A chain lift has one stub shaft at each side, joined by a tube between them. One design should serve both sides, 80 pieces a year. Distances are from the stub's inner end, which sits at the bottom of a universal joint's bore.

- Universal joint: covers 0 to 55 mm.
- Bearings: centred at 90 and 230 mm, clamped by set screws.
- Sprocket hub: 144 to 199 mm, with its chain at 150 mm.
- Coupling, on the driven side only: 315 to 400 mm, where its bore ends.

All bores are 40 mm. The hubs take 12 x 8 mm parallel keys. On the other side a cover leaves room to 414 mm.

The coupling brings up to 780 N m. Half leaves at the sprocket and half at the joint. The chain pulls down with 8.1 kN, and its return run with 0.6 kN.

Every bore is 40 mm, so a plain shaft without steps does the job, and each hub slides on from an end. It is C45, turned to 400 mm and ground to 39.98 mm, with 1 mm chamfers.

Three closed keyways, 12 mm wide and 5 mm deep, lie in one line. Two are 50 mm long, for joint and sprocket. The coupling carries the full torque and gets 80 mm: 39 kN on 68 x 4.1 mm of straight flank is 140 MPa. On the undriven side that keyway stays empty, which is the price of one common part.

Between the bearings, 8.7 kN gives 298 N m of bending at the chain. With the keyway cut away, that is 56 MPa of bending and 67 MPa of torsion, or about 129 MPa combined. C45 carries this without hardening. Blackening protects the shaft and leaves its fits alone.

The model, in CadQuery:

```python
"""Lift stub."""

import cadquery as cq

STUB_L = 400
LIFT_SHAFT_D = 40
SHAFT_FIT = 0.02
BIG_KEY = dict(w=12, h=8, l=50, sunk=5)  # DIN 6885 A
LONG_KEY = dict(w=12, h=8, l=80, sunk=5)
LIFT_END = dict(d=LIFT_SHAFT_D, l=60, key=BIG_KEY, key_at=28, joint_d=75, joint_l=160, depth=55)  # a shaft's end and its universal joint, DIN 808
LIFT_STUB_X = 1190
CHAIN_X = 1340
TOOTH_W = 11.7
SPROCKET_L = 55
SPROCKET_MID = (SPROCKET_L - TOOTH_W) / 2
COUPLING_DEPTH = 85


def keyseat(key, x, d):
    """A closed keyway on top of a shaft along x."""
    return (
        cq.Workplane("XY", origin=(x, 0, d / 2 - key["sunk"]))
        .slot2D(key["l"], key["w"])
        .extrude(key["h"])
    )


def end_seat(end):
    return (end["key"], end["key_at"], end["d"])


LIFT_STUB_KEYS = [
    end_seat(LIFT_END),
    (BIG_KEY, CHAIN_X + SPROCKET_MID - LIFT_STUB_X, LIFT_SHAFT_D),
    (LONG_KEY, STUB_L - COUPLING_DEPTH / 2 - 1, LIFT_SHAFT_D),
]

body = LIFT_SHAFT_D - SHAFT_FIT
stub = (
    cq.Workplane("XY")
    .polyline([
        (0, 0),
        (0, body / 2 - 1),
        (1, body / 2),
        (STUB_L - 1, body / 2),
        (STUB_L, body / 2 - 1),
        (STUB_L, 0),
    ])
    .close()
    .revolve(360, (0, 0, 0), (1, 0, 0))
)
for seat in LIFT_STUB_KEYS:
    stub = stub.cut(keyseat(*seat))

result = stub
```
